An operator sets the height of a microwave probe by turning an upright M8 screw with the fingers. Design what is gripped. Heights count from the shoulder near the screw's top.

- Screw: pitch 1.25 mm; it turns but does not rise. Above the shoulder it has a plain end 5.95 across and 12 long, with a cross hole of 2 at height 6.
- Yoke: a brass plate that climbs the screw and carries the probe. Its top travels from -108 to 0 and must be stopped at 0.
- Roof: the sheet's outer face lies at 6. The grip is reached through an opening whose nearest edge is 46 from the screw's axis.
- Moving the probe takes about 60 N along the screw, an estimate still to be tested.
- Indoors, dry, used now and then.
- One per machine, ten machines a year.

This part is both a grip and a stop. It sits on the screw's shoulder, and its flat underside, 18 mm across, reaches 5 beyond the M8 thread all round. The climbing yoke runs against it at exactly 108 of travel.

A diameter of 20 is enough for fingers. Taking 20% efficiency for the screw, the torque is 60 × 1.25 / (2π × 0.2) = 60 N mm, or 6 N at the rim. It also leaves 36 to the nearest edge of the roof opening. The height of 12 matches the screw's plain end and puts half the grip above the roof.

The bore is 6, a slip fit. A cross hole of 1.98 at mid-height holds a 2 mm pin by press fit, and the pin passes through the screw, so the knob can neither slip nor come off. Both rims are chamfered by 1 for the fingers.

Brass bar turns and reams easily, which suits ten small pieces a year.

The part in FreeCAD (millimetres):

```python
"""Probe knob."""

import FreeCAD as App
import Part
from FreeCAD import Vector

X, Y, Z = Vector(1, 0, 0), Vector(0, 1, 0), Vector(0, 0, 1)
PRESS = 0.02  # seats of pins are so much under size
KNOB_BORE = 6
KNOB_PIN = 2


def turned(*profile):
    """Revolves (r, z) points about the z axis."""
    points = [Vector(r, 0, z) for r, z in profile]
    section = Part.Face(Part.makePolygon(points + points[:1]))
    return section.revolve(Vector(0, 0, 0), Z, 360)


knob = turned((KNOB_BORE / 2, 0), (9, 0), (10, 1), (10, 11), (9, 12), (KNOB_BORE / 2, 12))
knob = knob.cut(Part.makeCylinder((KNOB_PIN - PRESS) / 2, 22, Vector(0, -11, 6), Y))

result = knob
Part.show(result)
```
